Close the rear of a 16 mm air cylinder with a cap that a dealer can take out with circlip pliers. Datum: the front face of the fitted circlip, a 16 × 1 ring; distances run forward, into the cylinder.

The 16 mm bore goes on to 0.3, a 30° cone narrows it to 15 by 1.2, and the 15 mm seat ends at 3.0. The seal is a 13 × 1 O-ring. Air comes through a 1.5 mm hole in the cylinder wall, centred at 3.5.

The cap also carries a rubber stop ring, 14 × 7 × 1, whose front should be at 4.65. The piston lands on it with up to 174 N. That piston has an 11 mm hollow, whose floor comes as near as 9.5. Proof pressure is 0.7 MPa. We build 3,000 a year, and less air to fill means a quicker gripper.

Air and piston both push the cap backwards, so the circlip can hold it alone. A rim 15.8 mm across gives the ring a broad seat, and the flange behind the seal is 1.3 thick. In shear it sees 174 / (π × 13.4 × 1.3), about 3 MPa.

A matching cone leads to a 14.92 mm body in the 15 mm seat. The O-ring stands still here, so its groove, 13.4 at the root, squeezes it by 20%.

In front, the cap steps down to a 14 mm pad at 3.65, which puts the stop ring's face at 4.65. The step leaves about 1 mm all round for air from the side hole.

A 7.5 mm post holds the stretched ring. It runs on to 9.0, half a millimetre short of the piston's hollow, and so fills about 190 mm³ that air would otherwise have to fill. The shape is round throughout, so it is turned from 6061 bar and anodised.

The part in CadQuery (millimetres):

```python
"""Cap."""

import math
import cadquery as cq

LEAD = 0.3  # lead-in chamfers for assembly
LEAD_ANGLE = 30  # lead-ins that a seal passes
COATED = 0.08  # play of rod, wear rings and cap in their bores, before these are hard anodised
BORE = 16  # the series' size
SEAT_D = 15
CAP_ROOT_D, CAP_GROOVE_W = 13.4, 1.3  # the cap's O-ring stands still, and is squeezed 20%
BUMPER_D = 14
CAP_RIM_D, CAP_RIM_L = 15.8, 0.3
CAP_D, CAP_L, CAP_CHAMFER = SEAT_D - COATED, 3.1, 0.1
CAP_SEAL_AT = 1.3  # the thickness of the flange that bears on the circlip
CAP_PAD_L = 3.65  # its bumper, the rubber stop ring, meets the piston 0.15 before the end of the stroke; play in the gripper's levers and the rubber's give let the fingers close fully
CAP_POST_D, CAP_POST_L = 7.5, 9


def tan(degrees):
    return math.tan(math.radians(degrees))


CAP_CONE_END = CAP_RIM_L + (CAP_RIM_D - CAP_D) / 2 / tan(LEAD_ANGLE)


def half_section(*corners):
    """A sketch of (diameter, z) corners, to be revolved about Z."""
    return cq.Workplane("XZ").polyline([(d / 2, z) for d, z in corners]).close()


def groove(root_d, outer_d, at, width):
    """The section of a square groove."""
    return half_section((root_d, at), (outer_d, at), (outer_d, at + width), (root_d, at + width))


section = half_section(
    (0, 0), (CAP_RIM_D, 0), (CAP_RIM_D, CAP_RIM_L), (CAP_D, CAP_CONE_END), (CAP_D, CAP_L - CAP_CHAMFER), (CAP_D - 2 * CAP_CHAMFER, CAP_L),
    (BUMPER_D, CAP_L), (BUMPER_D, CAP_PAD_L), (CAP_POST_D, CAP_PAD_L),
    (CAP_POST_D, CAP_POST_L - LEAD), (CAP_POST_D - 2 * LEAD, CAP_POST_L), (0, CAP_POST_L))
seal_groove = groove(CAP_ROOT_D, BORE, CAP_SEAL_AT, CAP_GROOVE_W)
cap = section.revolve(360, (0, 0, 0), (0, 1, 0)).cut(seal_groove.revolve(360, (0, 0, 0), (0, 1, 0)))

result = cap
```
